- Hinges the back of an air cylinder to a machine's bracket; 1,500 a year, outdoors in damp and dust.
- Datum: the cylinder's rear face, 64 mm square, with four M8 threads 16 deep on a 50 mm square.
- In its centre is a 52 mm bore. A circlip lies 3 mm down, and a 32 mm nose comes to 0.55 below the face.
- The bracket's eye is 21.5 wide with a 16 mm radius and takes a half-inch pin, square to the cylinder's axis. Its base is a flat 25 mm behind the pin.
- Swing: 30° each way.
- Peak load 4.2 kN along the axis, both ways.
- The cylinder must also work with this part taken off.

Seen along the pin, plate and ears make a T. That profile is extruded in 6061-T6 and sawn to width; milling then cuts the gap and the spigot, the pin holes are reamed in line, and the piece is anodised black.

The pin sits 30 mm back. With an 8 mm plate, the eye clears it by 6 mm, and the ears' 14 mm radius clears the bracket's base by 11 mm at any angle.

The ears are 22 apart and 11 thick. Less their chamfers, they bear on the pin at 4,200 / (2 × 10 × 12.65) = 17 MPa, so I leave out bushes; wear in dust needs a test.

In pull, the plate bends between ear and screws: 2,100 × 11 / (64 × 8² / 6) = 34 MPa. Low screw heads, 13 mm across, pass the ears by 4.5 mm.

A spigot 51.9 in diameter and 1.5 long centres the clevis; it is hollow, 38 mm, to clear the nose.

The part in CadQuery (millimetres):

```python
"""Clevis."""

import cadquery as cq

INCH = 25.4
EDGE = 0.3  # broken edges and small lead-ins
BODY_W = 64
BOLT_PITCH = 50
SEAT_SIZE = 52
PLATE_T, PLATE_CORNER = 8, 3.5
PLATE_EDGE = 0.5  # chamfer that makes the seam against the body
BOLT_CLEAR = 9
SPIGOT_D, SPIGOT_ID, SPIGOT_L = SEAT_SIZE - 0.1, 38, 1.5  # centres the clevis in the body
EAR_GAP, EAR_T, EAR_R = 22, 11, 14
EAR_ROOT_R = 0.8
PIN_BACK = 30  # pin behind the body
PIN_HOLE, PIN_LEAD = INCH / 2, 0.5  # chamfered on both flanks of each ear
BOLT_PLACES = [(y * BOLT_PITCH / 2, z * BOLT_PITCH / 2) for y, z in ((-1, -1), (1, -1), (1, 1), (-1, 1))]


def turned(outline):
    """Round piece from the (x, diameter) corners of its half section, revolved about X."""
    return cq.Workplane("XY").polyline([(x, d / 2) for x, d in outline]).close().revolve(360, (0, 0, 0), (1, 0, 0))


def clevis_profile():
    """Plate and ear as seen along the pin."""
    return (
        cq.Workplane("XZ")
        .moveTo(0, -BODY_W / 2)
        .lineTo(PLATE_T, -BODY_W / 2)
        .lineTo(PLATE_T, -EAR_R - EAR_ROOT_R)
        .tangentArcPoint((PLATE_T + EAR_ROOT_R, -EAR_R), relative=False)
        .lineTo(PIN_BACK, -EAR_R)
        .threePointArc((PIN_BACK + EAR_R, 0), (PIN_BACK, EAR_R))
        .lineTo(PLATE_T + EAR_ROOT_R, EAR_R)
        .tangentArcPoint((PLATE_T, EAR_R + EAR_ROOT_R), relative=False)
        .lineTo(PLATE_T, BODY_W / 2)
        .lineTo(0, BODY_W / 2)
        .close()
    )


clevis = clevis_profile().extrude(BODY_W / 2, both=True)
clevis = clevis.edges("|X").edges("<Z or >Z").chamfer(PLATE_CORNER)
clevis = clevis.faces("<X").edges().chamfer(PLATE_EDGE)

# the gap between the ears and the step beside each
gaps = (
    cq.Workplane("XY")
    .center(PLATE_T + BODY_W / 2, 0)
    .rarray(1, EAR_GAP + EAR_T, 1, 3)
    .rect(BODY_W, EAR_GAP)
    .extrude(BODY_W, both=True)
    .edges("|Z")
    .fillet(EAR_ROOT_R)
)
clevis = clevis.cut(gaps)

spigot = turned([(0, SPIGOT_ID), (-SPIGOT_L, SPIGOT_ID), (-SPIGOT_L, SPIGOT_D - 2 * EDGE), (EDGE - SPIGOT_L, SPIGOT_D), (0, SPIGOT_D)])
clevis = clevis.union(spigot)

bolt_holes = cq.Workplane("YZ").pushPoints(BOLT_PLACES).circle(BOLT_CLEAR / 2).extrude(BODY_W, both=True)
pin_hole = cq.Workplane("XZ").center(PIN_BACK, 0).circle(PIN_HOLE / 2).extrude(BODY_W, both=True)
clevis = clevis.cut(bolt_holes).cut(pin_hole)
clevis = clevis.edges("%CIRCLE").filter(lambda e: abs(2 * e.radius() - PIN_HOLE) < 0.01).chamfer(PIN_LEAD)

result = clevis
```
